A rodless air cylinder hangs beside the mast of a filling head, and this part closes the mast's top and carries the cylinder. From the centre of the mast, a tube 100 wide and 60 deep, the cylinder's axis is 42 mm to the left and 67 mm forward; its neck is 46 mm across, and above that is a flange 52 x 76 with four M5 screws at 36 x 62. The cylinder pushes or pulls with up to 920 N and can only be brought in from the left, because a wide slider is already on its barrel. A guide rail on the mast's left face runs up past this part; 40 are needed a year.

The cylinder can't be lowered through a round hole, so the plate has a fork: a slot 46.5 mm wide, open to the left and ending in a half circle round the neck. The flange then lies on top and is screwed down into four M5 threads.

The axis is 37 mm in front of the mast, so 920 N bends the plate with 34 N m along the mast's front wall. There it is not yet cut by the slot, but left of the mast it ends free 3 mm further back, so only the 100 mm over the mast carry. At 8 mm thick that gives 32 MPa if spread evenly. The cylinder hangs near the left end, yet even four times as much stays under the 200 MPa or so at which 304 yields. The M5 screws, 25 long, pass the 18 mm thick flange and get 7 mm of thread.

Behind the fork the left edge steps back to 2 mm inside the mast's face, so the rail can pass. On the right and at the rear the plate stands out 6 and 4 mm, which gives the weld a ledge. The front right corner is cut off at a slant.

It is laser-cut from 304, and the small holes are drilled after welding.

The part in FreeCAD (millimetres):

```python
"""Mast cap. The dive cylinder hangs in its fork; the rail runs up past its left edge."""

import math

import FreeCAD as App
import Part
from FreeCAD import Vector

Z = Vector(0, 0, 1)


def grid(dx, dy, x=0, y=0):
    """The four corners of a hole pattern."""
    return [(x + i * dx / 2, y + j * dy / 2) for i in (-1, 1) for j in (-1, 1)]


COLUMN_X = 90
GUIDE_H = 30
SEAT_STOCK = 3
ARM_W = 60
ARM_LEFT = COLUMN_X - ARM_W / 2
ARM_STRIP_T = 5
SIDE_SEAT = ARM_LEFT - ARM_STRIP_T
HEAD_Y = -330
SADDLE_T = 15
SADDLE_PAD = SADDLE_T - SEAT_STOCK
SADDLE_X = SIDE_SEAT - GUIDE_H - SADDLE_PAD
MAST_W, MAST_D = 100, 60
MAST_X = SADDLE_X - MAST_W / 2
MAST_CAP_T = 8
MAST_LEFT = MAST_X - MAST_W / 2
MAST_PLATE_REAR = 34
RODLESS_Y = -397
RODLESS_CAP = 46
RODLESS_PLAY = 0.5
RODLESS_SLIDER = (70, 92)
RODLESS_FLANGE = (52, 76, 18)
RODLESS_SCREWS = grid(36, 62)
SLIDER_FLOAT = 3
SLIDE_X = MAST_LEFT - GUIDE_H


def outline(points, radius):
    """A flat outline through the points, its corners rounded."""
    points = [Vector(*p) for p in points]
    arcs = []
    for i, p in enumerate(points):
        a = (points[i - 1] - p).normalize()
        b = (points[(i + 1) % len(points)] - p).normalize()
        half = a.getAngle(b) / 2
        setback = radius / math.tan(half)
        middle = p + (a + b).normalize() * (radius / math.sin(half) - radius)
        arcs.append((p + a * setback, middle, p + b * setback))
    edges = []
    for i, (start, middle, end) in enumerate(arcs):
        edges.append(Part.Arc(start, middle, end).toShape())
        edges.append(Part.LineSegment(end, arcs[(i + 1) % len(arcs)][0]).toShape())
    return Part.Face(Part.Wire(edges))


def plate(shape, t, *patterns):
    """Extrudes an outline and pierces it with patterns of (diameter, points)."""
    solid = shape.extrude(Z * t)
    for d, points in patterns:
        for p in points:
            solid = solid.cut(Part.makeCylinder(d / 2, t, Vector(*p)))
    return solid


RODLESS_X = SLIDE_X + SLIDER_FLOAT + RODLESS_SLIDER[0] / 2
RODLESS_ON_MAST = RODLESS_X - MAST_X, RODLESS_Y - HEAD_Y

(x, y), fork = RODLESS_ON_MAST, RODLESS_CAP + RODLESS_PLAY
left, front, right, rear, edge = x - 28, y - RODLESS_FLANGE[1] / 2 - 2, MAST_W / 2 + 6, MAST_PLATE_REAR, 2 - MAST_W / 2
cap = plate(outline([(left, front), (-5, front), (right, -rear), (right, rear), (edge, rear), (edge, 3 - MAST_D / 2), (left, 3 - MAST_D / 2)], 3), MAST_CAP_T,
            (5, [(x + u, y + v) for u, v in RODLESS_SCREWS]))

low, high = y - fork / 2, y + fork / 2
slot = Part.Wire([
    Part.LineSegment(Vector(left, low), Vector(x, low)).toShape(),
    Part.Arc(Vector(x, low), Vector(x + fork / 2, y), Vector(x, high)).toShape(),
    Part.LineSegment(Vector(x, high), Vector(left, high)).toShape(),
    Part.LineSegment(Vector(left, high), Vector(left, low)).toShape(),
])
cap = cap.cut(Part.Face(slot).extrude(Z * MAST_CAP_T))

result = cap
Part.show(result)
```
